- A fixed cross shaft on which the column of a patient lifter rocks through 22 degrees, slowly and many times a day.
- All positions are from the machine's middle plane, alike on both sides.
- Column: two PTFE-lined bushes, bore 25 mm, each 21.5 mm long, with their outer faces at 105.5 mm.
- Base: reamed 25 mm bores from 106 to 148.6 mm, where the frame ends. Each has an M6 radial screw hole at 124.1 mm, and both holes face the rear.
- Load: up to 6 kN across the shaft, shared by the two bushes.
- The shaft must neither turn nor creep sideways, and it must not pull the frame's sides together.
- It is pushed in from one side, through all four bores.
- Indoors, wiped wet, no grease.
- Yearly need: 400.

One plain diameter lets the shaft slide through every bore from either side. It is turned from C45, ground to 24.94 mm and chromed, which gives the dry bushes a smooth face that doesn't rust.

Bending is small. Each bush carries 3 kN with its middle 11 mm from the frame's bore: 34 N m on a section modulus of 1,523 mm³ gives 22 MPa. The bushes set the diameter, not the strength.

Two flat seats, 6.5 mm wide and 1 mm deep, lie under the frame's M6 screws. A screw on a flat stops the shaft from turning, and any burr it raises stays below the running surface.

Each end has an M12 thread 26 mm deep for a bolt and a large washer. The shaft is 297.7 mm long, so it stands 0.2 mm proud of the frame on each side. The washers then tighten on the shaft and don't squeeze the frame. Chamfers of 1.5 mm lead it into the bushes.

CAD program (CadQuery, mm):

```python
"""Main shaft."""

import math
import cadquery as cq

PLATE_HEAVY = 6.35
THREADS = {4: (0.7, 3.3), 5: (0.8, 4.2), 6: (1, 5), 8: (1.25, 6.8), 10: (1.5, 8.5), 12: (1.75, 10.2)}
TRACK = 128  # base tubes and knee uprights, from the middle
BASE_TUBE = (28.575, 3)
LEG_Y = TRACK + BASE_TUBE[0] / 2
MAIN_SHAFT = 25
MAIN_HUB_HALF = 104
BUSH_FLANGE, END_FLOAT, RUNNING_FIT = 1.5, 0.5, 0.06  # the chrome takes 0.02 of the fit
SHAFT_PROUD, SHAFT_LEAD, SHAFT_SEAT = 0.2, 1.5, (6.5, 1)  # the end washers stay off the frame; a flat seat takes each set screw
MAIN_SHOULDER = MAIN_HUB_HALF + BUSH_FLANGE + END_FLOAT


def tan(degrees):
    return math.tan(math.radians(degrees))


def both_sides(half):
    """Corners at +y, followed by their images at -y."""
    return half + [(x, -y) for x, y in reversed(half)]


def turned(profile):
    """A body of revolution about Z from corners (radius, z)."""
    return cq.Workplane("XZ").polyline(profile).close().revolve(360, (0, 0, 0), (0, 1, 0))


MAIN_THREAD = (12, 26)
CHIP_ROOM = 6
SPACER_LENGTH = LEG_Y - MAIN_SHOULDER
MAIN_END, MAIN_SET = LEG_Y + PLATE_HEAVY + SHAFT_PROUD, LEG_Y - SPACER_LENGTH / 2  # from the middle: a shaft's end, and its set screw


def seat_floor(d):
    return (d - RUNNING_FIT) / 2 - SHAFT_SEAT[1]


def shaft(d, end, seats, thread, depth):
    """A plain shaft with a tapped hole in each end, and two seats toward +X."""
    r, core = (d - RUNNING_FIT) / 2, THREADS[thread][1] / 2
    hole = [
        (thread / 2, end),
        (thread / 2, end - depth),
        (core, end - depth),
        (core, end - depth - CHIP_ROOM),
        (0, end - depth - CHIP_ROOM - core * tan(20)),
    ]
    body = turned(both_sides([(r, end - SHAFT_LEAD), (r - SHAFT_LEAD, end)] + hole))
    seat_cuts = (
        cq.Workplane("YZ")
        .workplane(offset=seat_floor(d))
        .pushPoints([(0, -seats), (0, seats)])
        .circle(SHAFT_SEAT[0] / 2)
        .extrude(d - seat_floor(d))
    )
    return body.cut(seat_cuts)


result = shaft(MAIN_SHAFT, MAIN_END, MAIN_SET, *MAIN_THREAD)
```
